This block closes the right end of a drone's centre wing and holds a rotor boom under it. Distances are aft of the leading edge, heights from the chord line, y outward from the aircraft's centre.

The wing end is at y 685, chord 380, skins 1 thick; the next rib is at y 515. Two carbon tubes run through: 42 diameter at 105 aft, 14 up; 18 diameter at 262 aft, 10 up. A boom fork seats 15 below the chord line at 48 aft, y 664, on two M4 screws 16 apart along the span. An M6 bolt at 305 aft, y 664, clamps the boom from above over a metal sleeve and an 18 mm washer. The boom's power plug has a 20 mm boss at 201 aft, y 664, and two 2.9 mm tapping screws at 227 aft, 18 apart along the span. An 18 × 8 aileron socket sits at 238 aft, 12 up. Two latches screw on top at 72 and 333 aft.

With one rotor at 200 N, the fork pulls 427 N down or the bolt 522 N. 120 a year.

Six fittings and two tubes meet in one airfoil section. Milled from solid this is slow and heavy, so it is printed in PA12, with material only where something is fastened.

The block is 36 mm deep along the span. A 2.5 mm rim gives the skins a glue face, 2.5 mm rings hold the tubes, and solid posts stand at fork, socket and bolt. A 2.5 mm web at the outer face carries shear between them.

The M4 lock nuts sit in hexagonal pockets above 7 mm of plastic. At 427 N each takes 214 N on about 26 mm², or 8 MPa, which PA12 bears. A 48 × 26 mm slot lets the nuts in from the wing's end. The fork's seat is a boss, 24 × 28 mm, that comes down through the skin.

The boom bolt clamps on its sleeve, so the plastic is not squeezed by the bolt. The washer lies on sleeve and block alike. Pulling 522 N, it presses on about 171 mm² of plastic with 3 MPa.

The part in CadQuery (millimetres):

```python
"""End block right.

x runs forward from the leading edge, so places aft of it are negative; z = 0 is the chord line.
The block is drawn for the left wing end and mirrored, so the finished part lies at negative y.
WING_Z (the chord line), FORK_TOP and the first value of BOOM_TUBE are heights over the floor.
"""

import math
import cadquery as cq

SKIN = 1  # wing and fin skins
GLUE = 0.2  # bond line under a skin
FIT = 0.15  # bond line round a tube or a rib, and play round a pin in a printed bore
CLEAR = {2.2: 2.5, 2.9: 3.2, 3: 3.4, 4: 4.5, 5: 5.5, 6: 6.6}  # clearance holes
LOCK_NUTS = {3: (5.5, 2.4, 4), 4: (7, 3.2, 5)}  # ISO 10511: flats, their height, overall
PILOT = {2.2: 1.7, 2.9: 2.3}  # for screws that cut their own thread
WING_TOP = ((0, 0), (0.0125, 2.7), (0.05, 5.6), (0.1, 7.8), (0.2, 10.1), (0.35, 11.1), (0.5, 10.4), (0.6, 9.25), (0.7, 7.4), (1, 0.38))
WING_BELLY = ((0, 0), (0.0125, -1.7), (0.05, -3), (0.1, -3.6), (0.18, -3.8), (0.3, -3.5), (1, -0.38))
WING_FOIL = (WING_TOP, WING_BELLY)
WING_Z = 438
CHORD = 380
SEAM_Y = 685
MAIN_TUBE, REAR_TUBE = (-105, 14, 42, 36), (-262, 10, 18, 16)  # x, z, outside, bore; the main tube also takes the booms' torque
WIRE_WAY = (-201, 17, 24)
END_BLOCK_W = 36
BLOCK_RIM = 2.5
BLOCK_END = 0.945
BOOM_BOLT = (75, 12, 15)
BOLT_SLEEVE, BOLT_WASHER = (10, 6.4), (18, 6.4, 1.6)  # outside, bore, thickness; the washer is ISO 7093
WING_LATCH_X = (-72, -333)
SEAM_PLUG = (18, 8, 12)
SEAM_PLUG_AT = (-238, 12)
BOOM_Y = 664
BOOM_TUBE = (380, 36, 32)
KNOB = (-48, BOOM_TUBE[0])
FORK = (24, 10)
FORK_TOP = 423
FORK_SCREWS = 16
FORK_BOSS, FORK_POST, FORK_POCKET, FORK_NUT_Z = 28, (-50, 56), (48, 26, 9), -8  # in the wing: wide; x, long; long, high, z
PLUG_BOSS = (20, 4)
PLUG_SCREWS = (-26, 9)
LATCH_SEAM = 3.5
LATCH_SCREWS = ((-24, 0), (-14, 0))


def blend(knots, values, s):
    """The value at s on a smooth curve through the given ones that never overshoots them."""
    last = len(knots) - 1
    k = max(i for i in range(last) if knots[i] <= s)

    def rate(i):
        return (values[i + 1] - values[i]) / (knots[i + 1] - knots[i])

    def slope(i):
        if i in (0, last):
            return rate(min(i, last - 1))
        a, b = knots[i] - knots[i - 1], knots[i + 1] - knots[i]
        return 3 * (a + b) / ((a + 2 * b) / rate(i - 1) + (2 * a + b) / rate(i)) if rate(i - 1) * rate(i) > 0 else 0

    h = knots[k + 1] - knots[k]
    t = (s - knots[k]) / h
    return ((1 + 2 * t) * (1 - t) ** 2 * values[k] + t * (1 - t) ** 2 * h * slope(k)
            + t * t * (3 - 2 * t) * values[k + 1] + t * t * (t - 1) * h * slope(k + 1))


def drill(at, points, diameter, depth):
    """Tools for holes that enter at the points of a place and run down its z."""
    return (
        cq.Workplane(at)
        .workplane(offset=-depth)
        .pushPoints(points)
        .circle(diameter / 2)
        .extrude(depth + 3)
    )


def foil_height(side, u):
    (u0, z0), (_, z1) = side[-2:]
    rate = (z1 - z0) / (1 - u0)
    if u >= u0:
        return (z0 + rate * (u - u0)) / 100
    table = (*side[:-1], (u0 + 0.01, z0 + rate * 0.01))
    return blend([math.sqrt(p[0]) for p in table], [p[1] for p in table], math.sqrt(u)) / 100


def flat_slope(side):
    return math.degrees(math.atan((side[-1][1] - side[-2][1]) / 100 / (1 - side[-2][0])))


def foil_point(side, u, inset=0):
    """A point (x, z) of one side, or of the line that lies inset under it."""
    if u == 0:
        return -inset, 0
    rate = (foil_height(side, u + 1e-5) - foil_height(side, u - 1e-5)) / 2e-5
    down = math.copysign(inset, side[1][1]) / math.hypot(rate, 1)
    return -u * CHORD - rate * down, foil_height(side, u) * CHORD - down


def foil_points(side, inset, end):
    """From the nose over the curved part, and last the end of the straight run."""
    curved = side[-2][0]
    return [foil_point(side, curved * (k / 14) ** 2, inset) for k in range(15)] + [foil_point(side, end, inset)]


SEAM = cq.Plane.named("XZ", (0, SEAM_Y, 0))


def rib(inset, end, width):
    """A whole section of the wing, from the seam inward."""
    top, belly = (foil_points(side, inset, end) for side in WING_FOIL)
    curve = belly[-2:0:-1] + top[:-1]
    return (
        cq.Workplane(SEAM)
        .spline(curve, parameters=list(range(len(curve))))
        .lineTo(*top[-1])
        .lineTo(*belly[-1])
        .close()
        .extrude(width)
    )


def latch_place(x):
    """A place on the upper skin, its x along the span and its z outward."""
    (x0, z0), (x1, z1) = (foil_point(WING_TOP, -(x + d) / CHORD) for d in (-1, 1))
    _, z = foil_point(WING_TOP, -x / CHORD)
    return cq.Plane((x, SEAM_Y + LATCH_SEAM, z), (0, 1, 0), (z0 - z1, 0, x1 - x0))


BELLY_SLOPE = flat_slope(WING_BELLY)
BELLY = cq.Location((-CHORD, 0, foil_height(WING_BELLY, 1) * CHORD), (0, 1, 0), BELLY_SLOPE)  # the wing's flat underside, from its trailing edge
FORK_HOLES = [(0, s * FORK_SCREWS / 2) for s in (-1, 1)]
FORK_NUTS = cq.Plane((KNOB[0], BOOM_Y, FORK_NUT_Z), (1, 0, 0), (0, 0, 1))
PLUG_SEAT = cq.Plane(
    BELLY * cq.Location(((CHORD + WIRE_WAY[0]) / math.cos(math.radians(BELLY_SLOPE)), BOOM_Y, 0), (1, 0, 0), 180)
)  # under the wing's cable way, with z outward
BOLT_AT = BELLY * cq.Location((BOOM_BOLT[0], BOOM_Y, BOOM_BOLT[1]))  # where the sleeve ends and the washer lies
TUBES = [(x, z, diameter + 2 * FIT) for x, z, diameter, _ in (MAIN_TUBE, REAR_TUBE)]
POSTS = [
    FORK_POST,
    (SEAM_PLUG_AT[0] + 2, SEAM_PLUG[0] + 10),
    (BOOM_BOLT[0] - CHORD, 24),
    *((x, 2 * BLOCK_RIM) for x, _, _ in TUBES),
]


def make_end_block_left():
    """Closes the centre wing over the boom: fork and bolt for the boom, latch screws, the aileron's socket, and the boom's plug."""
    block = rib(SKIN + GLUE, BLOCK_END, END_BLOCK_W)

    # Leaves room behind the leading edge, for a bead of glue or for the nose rod
    nose = block.faces(">Y").val().BoundingBox().xmax
    block = block.cut(cq.Workplane("YZ", origin=(nose - 1, SEAM_Y, 0)).rect(100, 100).extrude(10))

    # A rim under the skins and a web at the seam, rings round the tubes, and solid posts for fastenings
    hollow = rib(SKIN + GLUE + BLOCK_RIM, 0.83, END_BLOCK_W).cut(
        cq.Workplane(SEAM).center(-CHORD / 2, 0).rect(2 * CHORD, 200).extrude(BLOCK_RIM)
    )
    for x, width in POSTS:
        hollow = hollow.cut(cq.Workplane(SEAM).center(x, 0).rect(width, 200).extrude(END_BLOCK_W))
    for x, z, diameter in TUBES:
        hollow = hollow.cut(cq.Workplane(SEAM).center(x, z).circle(diameter / 2 + BLOCK_RIM).extrude(END_BLOCK_W))
    block = block.cut(hollow)
    for x, z, diameter in TUBES:
        block = block.cut(cq.Workplane(SEAM).center(x, z).circle(diameter / 2).extrude(END_BLOCK_W))

    # The fork's seat, nuts and screws
    block = block.union(
        cq.Workplane("XY", origin=(KNOB[0], BOOM_Y, FORK_TOP - WING_Z))
        .box(FORK[0], FORK_BOSS, 6, centered=(True, True, False))
        .edges("|Z")
        .fillet(3)
    )
    block = block.cut(
        cq.Workplane(FORK_NUTS)
        .pushPoints(FORK_HOLES)
        .polygon(6, (LOCK_NUTS[4][0] + 2 * FIT) / math.cos(math.pi / 6))
        .extrude(8)
    )
    block = block.cut(drill(FORK_NUTS, FORK_HOLES, CLEAR[4], 10))

    block = block.cut(
        cq.Workplane(SEAM)
        .center(FORK_POST[0] - 1, FORK_POCKET[2])
        .slot2D(FORK_POCKET[0], FORK_POCKET[1], -8)
        .extrude(END_BLOCK_W)
    )
    block = block.cut(
        cq.Workplane(SEAM)
        .center(*SEAM_PLUG_AT)
        .rect(SEAM_PLUG[0] + 2 * FIT, SEAM_PLUG[1] + 2 * FIT)
        .extrude(END_BLOCK_W)
    )

    # The washer lies on sleeve and block alike, captive under the skin; so the bolt clamps metal, and the washer takes the boom's pull.
    block = block.cut(drill(cq.Plane(BOLT_AT), [(0, 0)], BOLT_SLEEVE[0] + 2 * FIT, 30))
    block = block.cut(drill(cq.Plane(BOLT_AT * cq.Location((0, 0, 20))), [(0, 0)], BOLT_WASHER[0] + 2 * FIT, 20))

    # For the plug's boss and screws, in the block behind the skin
    block = block.cut(drill(PLUG_SEAT, [(0, 0)], PLUG_BOSS[0] + 2 * FIT, 10))
    block = block.cut(drill(PLUG_SEAT, [(PLUG_SCREWS[0], s * PLUG_SCREWS[1]) for s in (-1, 1)], PILOT[2.9], 10))

    for x in WING_LATCH_X:
        block = block.cut(drill(latch_place(x), LATCH_SCREWS, PILOT[2.2], 10))
    return block


result = make_end_block_left().mirror("XZ", (0, 0, 0))
```
